Between a robot's forearm and its roll reducer sits a housing for one pair of gears in grease, 200 a year. From the forearm's end face it enters a bore of 132 mm, 22 mm deep, and is held by twelve M8 screws on 167 mm, in threes 17° apart, and an 8 mm dowel sets its angle, 80 mm off the axis and midway between two threes; the reducer (flange 176 mm, spigot 140 mm and 14 mm long, twelve M8 screws on 160 mm) is bolted on 62 mm further forward. On the axis a hollow gear shaft runs in a 52 × 7 mm bearing, and a 34 mm cable tube passes through it and a 46 × 8 mm seal; 45 mm off the axis a pinion runs in two 32 × 9 mm bearings, 16 mm apart, with a 28 × 7 mm seal at the back. Two M5 screws with wide washers, 20.5 mm to either side of the pinion, keep its bearings in. At the roll joint's zero a 6 mm pin, 96 mm off the axis, goes through the flange in front of the reducer into a slot on top of the housing. The gears need 24 mm of length behind the reducer's spigot, and the joint tilts with up to 980 N m.

Nearly every surface is round about one axis, so I turn the drum from 6061 bar and mill only the pinion's seats, one slot and the holes. At this volume that saves a pattern, and solid bar has no pores for grease to seep through.

The 140 mm bore is 38 mm deep: 14 for the spigot and 24 for the gears. The pinion's bearings need 34 mm of length, more than the floor behind the gears has, so their seat runs on into the 21 mm spigot. That leaves 3 mm of wall to the centre bearing and 5 mm to the spigot's outside.

The outside is 194 mm, which covers the reducer's flange and leaves 27 mm of wall for its threads. A tilt of 980 N m pulls 4 × 980 / (12 × 0.167) = 2 kN on the worst rear screw. Two threaded ports on opposite sides let grease in and out.

The model, in FreeCAD:

```python
"""Roll drum.

z = 0 is the forearm's end face, and +Z looks forward to the reducer. With the forearm level, +X points down.
Places whose names end in _X are counted along the forearm from the elbow.
"""

import math
import FreeCAD as App
import Part
from FreeCAD import Vector

WIDE_PLAY = 0.1
LEAD = 0.8  # lead-in chamfers
PITCH = {3: 0.5, 4: 0.7, 5: 0.8, 6: 1, 8: 1.25, 10: 1.5, 12: 1.75, 14: 2, 16: 2, 20: 2.5}
TAP_DRILL = {3: 2.5, 4: 3.3, 5: 4.2, 6: 5, 8: 6.8, 10: 8.5, 12: 10.2, 14: 12, 16: 14, 20: 17.5}
POINT = 118  # drills for blind holes
DOWEL = (8, 20)  # a dowel stands half in each piece
OVER = 1  # the tools stand so far out of the metal


def polar(r, angle, centre=(0, 0)):
    return centre[0] + r * math.cos(math.radians(angle)), centre[1] + r * math.sin(math.radians(angle))


def ring(d, count, start=0.0):
    return [polar(d / 2, start + 360 * k / count) for k in range(count)]


def facing(normal, x=0.0, y=0.0, z=0.0):
    """The plane through a point that looks along +Z or -Z."""
    return App.Placement(Vector(x, y, z), App.Rotation(Vector(1, 0, 0), 180 if normal == "-Z" else 0))


def turned(points):
    """A turned piece from its half section, a closed polygon on XZ."""
    corners = [Vector(x, 0, z) for x, z in points]
    face = Part.Face(Part.makePolygon(corners + corners[:1]))
    return face.revolve(Vector(0, 0, 0), Vector(0, 0, 1), 360)


def placed(tool, on, at=((0, 0),)):
    """Copies of a tool at points of a plane that looks out of the metal."""
    return [tool.transformed((on * App.Placement(Vector(x, y, 0), App.Rotation())).toMatrix()) for x, y in at]


def holes(on, at, d, depth, blind=False, m=0, thread=0):
    """Like holes at points of a plane, tapped m so deep as thread."""
    r = d / 2
    side = [(r, OVER), (r, -depth)]
    if thread:
        side = [(m / 2, OVER), (m / 2, -thread), (r, -thread), (r, -depth)]
    tip = blind * r / math.tan(math.radians(POINT / 2))
    return placed(turned([(0, OVER), *side, (0, -depth - tip)]), on, at)


def tapped(on, at, m, reach):
    """Blind, for a screw that goes in by reach."""
    thread = math.ceil(reach + 1.5 * PITCH[m])
    return holes(on, at, TAP_DRILL[m], math.ceil(thread + 2 * PITCH[m]), True, m, thread)


def tapped_through(on, at, m, depth):
    return holes(on, at, m, depth)


def seat(on, d, depth, lead=0):
    """A round recess in a plane."""
    r = d / 2
    mouth = r + lead
    side = [(mouth, OVER), (mouth, 0), (r, -lead)] if lead else [(r, OVER)]
    return placed(turned([(0, OVER), *side, (r, -depth), (0, -depth)]), on)


def pocket(on, size, r, depth):
    """The same with straight sides and round corners."""
    length, width = size
    room = Part.makeBox(length, width, depth + OVER, Vector(-length / 2, -width / 2, -depth))
    upright = [e for e in room.Edges if e.BoundBox.ZLength > depth]
    return placed(room.makeFillet(r, upright), on)


ZERO_KEY = 6  # the slot's width; a pin of this diameter enters it through the flange in front only at the roll joint's zero

# hollow cycloidal reducer, RV-27C class
J4_SPIGOT = 140
J4_CASE_HOLES = ring(160, 12, 15)
J4_M = 8

J4_PINION, J4_WHEEL = (1.5, 18), (1.5, 42)  # module, teeth
REAR_FLANGE, DRUM_X, J4_X = 184, 578, 640
J4_OFFSET = (J4_PINION[0] * J4_PINION[1] + J4_WHEEL[0] * J4_WHEEL[1]) / 2  # from the axis to the pinion, toward -Y
DRUM_SPIGOT = (132, 21)
GROUP_PITCH = 17
REAR_GROUPS = (0, 90, 180, 270)
DRUM_DOWEL = [polar(80, 45)]


def screw_groups(d, groups):
    return [polar(d / 2, group + k * GROUP_PITCH) for group in groups for k in (-1, 0, 1)]


DRUM_HOLES = screw_groups(167, REAR_GROUPS)
J4_FLOOR_X = 602
PINION_BEARING = (15, 32, 9)
PINION_SPACER = 16
PINION_STACK = 2 * PINION_BEARING[2] + PINION_SPACER
PINION_SEAL = (14, 28, 7)
CENTRE_BEARING = (40, 52, 7)  # one in the drum, one in the reducer
J4_TUBE = (34, 28)
J4_SEAL = (J4_TUBE[0], 46, 8)
J4_SEAL_X = J4_FLOOR_X - CENTRE_BEARING[2] - 1  # its open side
DRUM = 194
DRUM_LENGTH = J4_X - DRUM_X
DRUM_FRONT, DRUM_FLOOR = facing("+Z", z=DRUM_LENGTH), facing("+Z", z=J4_FLOOR_X - DRUM_X)
DRUM_SPIGOT_R = (DRUM_SPIGOT[0] - WIDE_PLAY) / 2
DRUM_OUTSIDE = [(DRUM_SPIGOT_R - LEAD, -DRUM_SPIGOT[1]), (DRUM_SPIGOT_R, LEAD - DRUM_SPIGOT[1]), (DRUM_SPIGOT_R, 0), (REAR_FLANGE / 2 - 0.5, 0),
                (REAR_FLANGE / 2, 0.5), (REAR_FLANGE / 2, 10), (DRUM / 2, 22), (DRUM / 2, DRUM_LENGTH - 3), (DRUM / 2 - 3, DRUM_LENGTH)]
DRUM_BORE = seat(DRUM_FRONT, J4_SPIGOT, J4_X - J4_FLOOR_X, lead=LEAD)
DRUM_BEARING_SEAT = seat(DRUM_FLOOR, *CENTRE_BEARING[1:], lead=0.5)
DRUM_RELIEF = seat(DRUM_FLOOR, J4_SEAL[1] + 2, J4_FLOOR_X - J4_SEAL_X)
DRUM_SEAL_SEAT = seat(facing("+Z", z=J4_SEAL_X - DRUM_X), *J4_SEAL[1:], lead=0.5)
DRUM_THROUGH = J4_FLOOR_X - DRUM_X + DRUM_SPIGOT[1]
DRUM_TUBE_HOLE = seat(DRUM_FLOOR, J4_TUBE[0] + 4, DRUM_THROUGH)
PINION_FLOOR = facing("+Z", 0, -J4_OFFSET, J4_FLOOR_X - DRUM_X)
PINION_SEAT = seat(PINION_FLOOR, PINION_BEARING[1], PINION_STACK, lead=0.5)  # H7
PINION_HOLE = seat(PINION_FLOOR, 26, DRUM_THROUGH)
PINION_SEAL_SEAT = seat(facing("-Z", 0, -J4_OFFSET, -DRUM_SPIGOT[1]), *PINION_SEAL[1:], lead=0.5)
KEEPER_TAPS = tapped(PINION_FLOOR, [(-20.5, 0), (20.5, 0)], 5, 9)
DRUM_FRONT_TAPS = tapped(DRUM_FRONT, J4_CASE_HOLES, J4_M, 15)
DRUM_REAR_TAPS = tapped(facing("-Z"), DRUM_HOLES, 8, 17)
DRUM_REAR_DOWEL = holes(facing("-Z"), [(x, -y) for x, y in DRUM_DOWEL], DOWEL[0], DOWEL[1] / 2 + 1, True)
DRUM_ZERO = pocket(facing("+Z", -100, 0, DRUM_LENGTH), (16, ZERO_KEY), 2.5, 14)
DRUM_PORTS = [App.Placement(Vector(*polar(DRUM / 2, angle), 31), App.Rotation(Vector(0, 0, 1), Vector(*polar(1, angle), 0)))
              for angle in (300, 120)]  # grease goes in below and out above
DRUM_GREASE = [tool for port in DRUM_PORTS for tool in tapped_through(port, [(0, 0)], 8, (DRUM - J4_SPIGOT) / 2 + 0.5)]
DRUM_PLUG_RECESS = holes(DRUM_PORTS[1], [(0, 0)], 16, 1, True)

housing = turned([(0, -DRUM_SPIGOT[1]), *DRUM_OUTSIDE, (0, DRUM_LENGTH)])
housing = housing.cut(DRUM_BORE + DRUM_BEARING_SEAT + DRUM_SEAL_SEAT + PINION_SEAT + PINION_SEAL_SEAT + DRUM_PLUG_RECESS)
housing = housing.cut(DRUM_RELIEF + PINION_HOLE + DRUM_ZERO + KEEPER_TAPS)
housing = housing.cut(DRUM_TUBE_HOLE + DRUM_FRONT_TAPS + DRUM_REAR_TAPS + DRUM_REAR_DOWEL + DRUM_GREASE)

result = housing.removeSplitter()
Part.show(result)
```
